A wing servo is reached through an opening in the lower skin of the right wing. One part is to close the opening and carry the servo, so that both come out together. Positions are from the opening's inboard rear corner, as outboard / forward in mm.

- Opening: 46 × 57, corner radius 4, in a curved skin 1.4 mm thick. A frame behind it forms a ledge 2 mm wide all round, and has bosses for 2.2 mm tapping screws at 16 / 53 and 40 / 4.
- The servo lies flat, 10 mm thick, its underside 5 to 7 mm above the skin's inner face.
- Its two lugs are 2 mm thick and lie at 27 / 7.5 and 27 / 49.5, with their undersides 4 mm above the servo's. They take 2.2 × 9.5 mm tapping screws from above.
- Stall torque 0.7 N m on a 20 mm arm, which means 35 N fore and aft. The arm stands upright at 7 outboard, 20 mm inboard of the lugs' screws.
- The outside must be flush.
- 100 a year.

The cover is a piece of the wing's own curved surface with a servo mount grown on its inside. Sintered PA12 gives both at once, and no second bracket has to be aligned.

The plate is 1.4 mm thick like the skin, and 0.4 mm smaller than the opening all round. Two 2.5 mm holes, square to the surface, take the cover screws. In plain holes the screws' pan heads would stand 1.8 mm proud, and the outside must be flush. So both holes have a 90° countersink 4.4 mm wide, which leaves 0.45 mm of the plate below it, and the screws are countersunk ones.

Inside, two 6 mm posts rise to the undersides of the lugs, with 1.7 mm pilot holes for the 9.5 mm screws. The stall torque of 0.7 N m over 42 mm between the posts puts about 17 N up or down on each. The 35 N itself adds 17.5 N fore and aft, and because it acts 20 mm inboard of the posts, another 17 N sideways: about 29 N in all, which bends a 6 mm post with less than 15 MPa. Free-standing posts would still rock on a thin plate, so a rib 4 mm wide joins them and stiffens the cover along the line of the load. It stops 0.3 mm below the servo's case, so the servo rests on its lugs alone and is not strained by an uneven print.

The part in CadQuery (millimetres):

```python
"""Servo cover right, drawn in its place in the wing: x outboard from the aircraft's middle, y forward from the trailing edge at the root, z up from the chord plane.
The opening's inboard rear corner is at x 441, y 66, and the cover's outside faces down."""

import math
import cadquery as cq

BOND = 0.2  # glue line; a tough, elastic glue wherever plastic meets metal
CLEAR = {2.2: 2.5}
TAPPING_PILOT = 1.7

SKIN = 1.4
SEAM = 0.09  # half the glue line between the skins
ROOT_X, ROOT_GAP, PANEL_END = 426, 0.25, 830  # fold joint; where the drooped tip begins
KINK_X = 857
PANEL_LINES = [(ROOT_X, 233, 9), (KINK_X, 161, 5.5)]  # x, leading edge, depth of the lower skin
FOIL_POINTS = 30
PANEL_STATIONS = (ROOT_X + ROOT_GAP, (ROOT_X + PANEL_END) / 2, PANEL_END - BOND)


def lines(x):
    """The leading edge and the depth at x, on straight lines."""
    (x0, *root), (x1, *kink) = PANEL_LINES
    t = (x - x0) / (x1 - x0)
    return [a + t * (b - a) for a, b in zip(root, kink)]


def inner_point(x, u):
    """(y, z) on the inner face of the lower skin; u runs from the leading edge, 0, to the trailing edge, 1."""
    front, deep = lines(x)
    s = u * u
    foil = 2.969 * u - 1.26 * s - 3.516 * s ** 2 + 2.843 * s ** 3 - 1.036 * s ** 4  # NACA four-digit thickness
    return front * (1 - s), -(foil * deep * (1 + s * s) + SEAM)  # reflexed


def skin_point(x, u, out=0.0):
    """The same, set out from the inner face by out, within the section."""
    (y, z), (yu, zu), (y0, z0), (y1, z1) = (inner_point(x + dx, u + du) for dx, du in ((0, 0), (0, 1e-4), (-0.05, 0), (0.05, 0)))
    nx, ny, nz = (yu - y) * (z1 - z0) - (zu - z) * (y1 - y0), 0.1 * (zu - z), 0.1 * (y - yu)
    step = -out * math.hypot(nx, ny, nz) / (ny * ny + nz * nz)
    return y + step * ny * (u < 1), z + step * nz * (u > 0)


def skin_z(x, y, out=0.0):
    """Height of the skin over a point of the plan."""
    low, high = 0.0, 1.0
    for _ in range(22):
        u = (low + high) / 2
        at, z = skin_point(x, u, out)
        low, high = (u, high) if at > y else (low, u)
    return z


def on_skin(x, y):
    """The point of the outer face there, and the direction pointing out."""
    z = lambda dx, dy: skin_z(x + dx, y + dy, SKIN)
    normal = cq.Vector(z(-1, 0) - z(1, 0), z(0, -1) - z(0, 1), 2).normalized() * -1
    return cq.Vector(x, y, z(0, 0)), normal


def section(x):
    """The outline of the skin at x."""
    steps = [k / FOIL_POINTS for k in range(FOIL_POINTS + 1)]
    inner = [skin_point(x, u) for u in steps]
    outer = [skin_point(x, u, SKIN) for u in reversed(steps)]
    return (
        cq.Workplane("YZ", origin=(x, 0, 0))
        .spline(inner, parameters=steps)
        .lineTo(*outer[0])
        .spline(outer, parameters=steps)
        .close()
        .val()
    )


LID_GAP = 0.4
LINK_X = 448
SERVO_Y = 104
SERVO_Z = 2
SERVO_T = 10
SERVO_H = 30
SERVO_LUGS = (11.5, -30.5)
SERVO_NECK = 5
COVER_X, COVER_Y, COVER_SCREWS = (441, 487), (66, 123), ((457, 119), (481, 70))
COVER_SINK = 4.4  # diameter of the countersinks, for 2.2 mm countersunk tapping screws

SERVO_SCREWS = [(LINK_X + SERVO_NECK + SERVO_H / 2, SERVO_Y + lug) for lug in SERVO_LUGS]


def make_servo_cover():
    """Carries the servo, which drops out with it."""
    (x, front), (_, rear), bed = *SERVO_SCREWS, SERVO_Z - SERVO_T / 2 - 0.3

    skin = cq.Workplane(obj=cq.Solid.makeLoft([section(station) for station in PANEL_STATIONS]))
    lid = (
        cq.Workplane("XY", origin=(sum(COVER_X) / 2, sum(COVER_Y) / 2, 0))
        .box(COVER_X[1] - COVER_X[0] - 2 * LID_GAP, COVER_Y[1] - COVER_Y[0] - 2 * LID_GAP, 200)
        .edges("|Z")
        .fillet(4 - LID_GAP)
    )
    cover = skin.intersect(lid)

    rib = (
        cq.Workplane("YZ", origin=(x, 0, 0))
        .polyline([(y, skin_z(x, y, SKIN / 2)) for y in (rear, (rear + front) / 2, front)] + [(front, bed), (rear, bed)])
        .close()
        .extrude(2, both=True)
    )
    cover = cover.union(rib)

    for y in (rear, front):
        top = SERVO_Z - 1
        post = cq.Workplane("XY", origin=(x, y, top)).circle(6 / 2).extrude(skin_z(x, y, SKIN / 3) - top)
        cover = cover.union(post)

    pilots = cq.Workplane("XY", origin=(0, 0, SERVO_Z)).pushPoints(SERVO_SCREWS).circle(TAPPING_PILOT / 2).extrude(-9.5)
    cover = cover.cut(pilots)

    for seat in COVER_SCREWS:
        origin, out = on_skin(*seat)
        sink = COVER_SINK / 2 + 1
        cover = cover.cut(cq.Workplane(obj=cq.Solid.makeCylinder(CLEAR[2.2] / 2, 4, origin + out, out * -1)))
        cover = cover.cut(cq.Workplane(obj=cq.Solid.makeCone(sink, 0, sink, origin + out, out * -1)))
    return cover


result = make_servo_cover()
```
